Design the cover over the drives on a robot's outer arm, 400 a year, for dry indoor use. Datum: elbow axis x = 0, arm's underside z = 0; the tool shaft stands at x = -400.

- Rim at z = 65: arcs of 69.3 mm radius about x = -400 and -1.5, joined by tangents.
- M4 screws come up through the rim at (-346, ±56). Two M4 threads face rearward at z = 71 and 188, in faces that lean in 3° from x = 63.5 at the rim.
- Inside, 60 mm square motors reach z = 192 at x = -102.5 and z = 154 at x = -212. A bridge over the elbow reaches z = 203.
- The cover must lift past a 92 x 68 mm plate, corners R20, top z = 213, centred on the elbow.
- A Ø46 collar on the tool shaft comes down to z = 113. Under it, a bearing and a buffer, up to Ø47, reach z = 110.5, and a belt pulley, Ø79 with its belt, reaches z = 91.
- A 76 x 64 x 2 mm panel, centred at x = -186, z = 193.5, slopes 25° toward the tool. Its M3 screws sit at (±33, ±22); fittings behind fill 57 x 55 mm.

A crowned shell with bosses and several openings suits injection moulding in ABS. The wall is 3 mm, and the sides lean in 3° so that the shell leaves the mould.

The roof follows what it covers: about 100 mm high near the tool, then two slopes up to 212 mm over the tall motor. That keeps the nose low.

At the elbow, the opening leaves 1 mm round the plate. Over the tool shaft, a round boss rises to z = 121 with a 49.8 mm opening, so the collar sinks in with 1.9 mm to spare all round.

The panel lies in a 2 mm recess. The plastic below is 4.5 mm thick, with four Ø4 holes for threaded inserts. This thick part runs on 2 mm past the recess's lower edge, which keeps the wall there at 3 mm; if it ended 4 mm sooner, the wall would thin to 1.1 mm. Two bosses over the rim take M4 inserts, and thin ribs tie them to the walls. The rear wall has a flat inside that meets the two leaning faces. The panel's and rear holes lie at an angle to the mould's opening direction, so they are drilled afterwards.

CAD program (CadQuery, mm):

```python
"""Cover."""

import math
import cadquery as cq

LINK = 400  # from the elbow axis to the tool shaft, here called the quill
CLEARANCE = {3: 3.4, 4: 4.5, 5: 5.5, 6: 6.6, 8: 9}
DRAFT = 1.5
SHEET = 2
PLATE = 4


def both_sides(*points):
    """Each point and its twin across the middle plane."""
    return [(x, side * y) for x, y in points for side in (-1, 1)]


def lean(height, angle=DRAFT):
    return height * math.tan(math.radians(angle))


FRAME_REAR = -1.5
FRAME_H = 65
COVER_SCREWS = both_sides((-346, 56))
REAR_SCREWS_Z = (71, 188)
COVER_R, COVER_WALL, COVER_DRAFT, COVER_NOSE_LEAN, COVER_EDGE = 69, 3, 3, 19, 6
COVER_H = 212
ROOF = [(-485, 93, 0), (-347, 103, 50), (-247, 165, 200), (-146, COVER_H, 30), (85, COVER_H, 0)]
CROWN = [(-485, 12), (-430, 16), (-380, 20), (-340, 25), (-305, 32), (-273, 30), (-240, 23), (-205, 15), (-146, 8), (-60, 2), (85, 1)]
QUILL_BOSS_D, QUILL_BOSS_TOP, QUILL_BOSS_BLEND = 56, 121, COVER_WALL / 2
PORT_Z = 213
PORT_PLATE, PORT_PLATE_T, PORT_CORNER, PORT_GAP = (92, 68), 10, 20, 1  # the conduit stands on a plate that the cover lifts past
PANEL_AT, PANEL_SLOPE, PANEL_SIZE, PANEL_WINDOW = (-186, 193.5), 25, (76, 64), (58, 56)
PANEL_SCREWS = both_sides((-33, 22), (33, 22))
REAR_FLAT = 1  # depth of the flat inside the rear wall
STAND_TOP = PORT_Z - PORT_PLATE_T - PLATE


def turned(*points):
    """A solid of (radius, z) points, revolved about z."""
    return cq.Workplane("XZ").polyline(points).close().revolve(360, (0, 0, 0), (0, 1, 0))


def cone(d, z0, z1, at=(0, 0), angle=DRAFT):
    """A drafted round that is d across at z1 and wider at z0."""
    wide = d / 2 + lean(abs(z1 - z0), angle)
    return turned((0, z0), (wide, z0), (d / 2, z1), (0, z1)).translate((*at, 0))


def rounded_rectangle(length, width, corner):
    return cq.Sketch().rect(length, width).vertices().fillet(corner)


def rounded_block(x0, x1, y0, y1, z0, z1, corner, angle=DRAFT):
    """A drafted block that has these sizes at z1 and is wider at z0."""
    grow = lean(abs(z1 - z0), angle)
    wide = rounded_rectangle(x1 - x0 + 2 * grow, y1 - y0 + 2 * grow, corner + grow)
    narrow = rounded_rectangle(x1 - x0, y1 - y0, corner).moved(cq.Location((0, 0, z1 - z0)))
    return (
        cq.Workplane("XY", origin=((x0 + x1) / 2, (y0 + y1) / 2, z0))
        .placeSketch(wide, narrow)
        .loft(ruled=True)
    )


REAR_WALL = cq.Plane(
    cq.Location((FRAME_REAR + COVER_R - COVER_WALL - REAR_FLAT, 0, FRAME_H), (0, 90 - COVER_DRAFT, 0))
)


def ridge(x):
    """Height of the roof's middle line: straight runs with rounded turns."""
    z = ROOF[0][1] + (x - ROOF[0][0]) * (ROOF[1][1] - ROOF[0][1]) / (ROOF[1][0] - ROOF[0][0])
    for (x0, z0, _), (x1, z1, r), (x2, z2, _) in zip(ROOF, ROOF[1:], ROOF[2:]):
        turn = (z2 - z1) / (x2 - x1) - (z1 - z0) / (x1 - x0)
        reach = max(r * abs(turn) / 2, 10)
        z += turn * (x - x1 if x > x1 + reach else max(x - x1 + reach, 0) ** 2 / (4 * reach))
    return z


def crown(x):
    """How far the roof has dropped at the side walls."""
    weights = [(math.exp(-((x - at) / 36) ** 2) + 1e-9, fall) for at, fall in CROWN]
    return sum(w * fall for w, fall in weights) / sum(w for w, _ in weights)


def roof(x, y, inset=0):
    height = lambda x, y: ridge(x) - crown(x) * abs(y / (COVER_R - 2)) ** 3
    slopes = (height(x + 2, y) - height(x - 2, y)) / 4, (height(x, y + 1) - height(x, y - 1)) / 2
    return height(x, y) - inset * math.hypot(1, *slopes)


def cover_body(inset, bottom):
    """The walls, which lean in, cut off by the crowned roof."""
    def plan(z):
        r = COVER_R - inset - lean(z - FRAME_H, COVER_DRAFT)
        front = -LINK + COVER_NOSE_LEAN * (z - FRAME_H) / (COVER_H - FRAME_H)
        return (
            cq.Workplane("XY", origin=((front + FRAME_REAR) / 2, 0, z))
            .slot2D(FRAME_REAR - front + 2 * r, 2 * r)
            .val()
        )

    def section(x):
        arch = [(y, roof(x, y, inset)) for y in range(-72, 73, 12)]
        return (
            cq.Workplane("YZ", origin=(x, 0, 0))
            .spline(arch, parameters=list(range(len(arch))))
            .lineTo(arch[-1][0], 20)
            .lineTo(arch[0][0], 20)
            .close()
            .val()
        )

    walls = cq.Solid.makeLoft([plan(bottom), plan(COVER_H + 5)], True)
    under_roof = cq.Solid.makeLoft([section(x) for x in range(ROOF[0][0], ROOF[-1][0] + 1, 15)])
    return (
        cq.Workplane(obj=walls)
        .intersect(cq.Workplane(obj=under_roof))
        .faces(">Z")
        .edges()
        .fillet(COVER_EDGE - inset)
    )


PANEL = cq.Plane(cq.Location((PANEL_AT[0], 0, PANEL_AT[1]), (0, -PANEL_SLOPE, 0)))  # the user panel's outer face


def panel_prism(length, width, under, over, grow):
    """An upright drafted prism between two planes parallel to the user panel; grow: 1 if it widens upward."""
    more = grow * lean(over - under, 3)
    shift = lean(over - under, PANEL_SLOPE)
    lower = rounded_rectangle(length, width, 4).moved(cq.Location((0, 0, under)))
    upper = rounded_rectangle(length + 2 * more, width + 2 * more, 4 + more).moved(cq.Location((shift, 0, over)))
    return cq.Workplane(PANEL).placeSketch(lower, upper).loft(ruled=True)


def quill_boss(body, d, blend):
    """Adds the round over the quill, blended into the roof."""
    foot = cq.selectors.BoxSelector(
        (-LINK - d, -d, FRAME_H), (-LINK + d, d, QUILL_BOSS_TOP - 1), boundingbox=True
    )
    return body.union(cone(d, 85, QUILL_BOSS_TOP, (-LINK, 0))).edges(foot).fillet(blend)


def cover_skin():
    """The outside: walls and roof, the quill's boss and the panel's recess."""
    skin = quill_boss(cover_body(0, FRAME_H), QUILL_BOSS_D - 1, QUILL_BOSS_BLEND)
    return skin.cut(panel_prism(PANEL_SIZE[0] + 2.5, PANEL_SIZE[1] + 1, -SHEET, 6, 1))


def cover_room():
    """The inside, less its bosses, with the openings that the mould's core forms."""
    room = quill_boss(
        cover_body(COVER_WALL, FRAME_H - 1), QUILL_BOSS_D - 1 - 2 * 2.6, QUILL_BOSS_BLEND + COVER_WALL
    )
    room = room.cut(cq.Workplane(REAR_WALL).box(4 * COVER_H, COVER_R, 10, centered=(True, True, False)))
    downhill = PANEL.xDir * -2  # along the panel, toward the quill
    # The thick part under the panel runs on past the recess's lower edge, so that the wall there stays full
    room = room.cut(panel_prism(PANEL_SIZE[0] + 7, PANEL_SIZE[1] + 4, -SHEET - 4.5, 6, 1).translate(downhill))
    for x, y in COVER_SCREWS:  # bosses for the inserts, tied to the wall
        boss = turned((2.5, FRAME_H), (4.5, FRAME_H), (4.9, 110), (2, 110), (2.5, FRAME_H + 9))
        room = room.cut(boss.translate((x, y, 0)))
        room = room.cut(
            rounded_block(x - 0.8, x + 0.8, *sorted((y + math.copysign(3.5, y), y * 1.25)), 110, FRAME_H, 0.5, 0.7)
        )
    x, y = (side / 2 + PORT_GAP for side in PORT_PLATE)
    room = room.union(rounded_block(-x, x, -y, y, STAND_TOP, PORT_Z, PORT_CORNER + PORT_GAP))
    return room.union(panel_prism(*PANEL_WINDOW, -SHEET - 6, -SHEET, -1).translate(downhill))


panel_holes = (
    cq.Workplane(PANEL).workplane(offset=-SHEET).pushPoints(PANEL_SCREWS).circle(4 / 2).extrude(-6)
)  # for the inserts
rear_holes = (
    cq.Workplane(REAR_WALL)
    .workplane(offset=5)
    .pushPoints([(-(z - FRAME_H) / math.cos(math.radians(COVER_DRAFT)), 0) for z in REAR_SCREWS_Z])
    .circle(CLEARANCE[4] / 2)
    .extrude(-6)
)

result = cover_skin().cut(cover_room()).cut(panel_holes).cut(rear_holes)
```
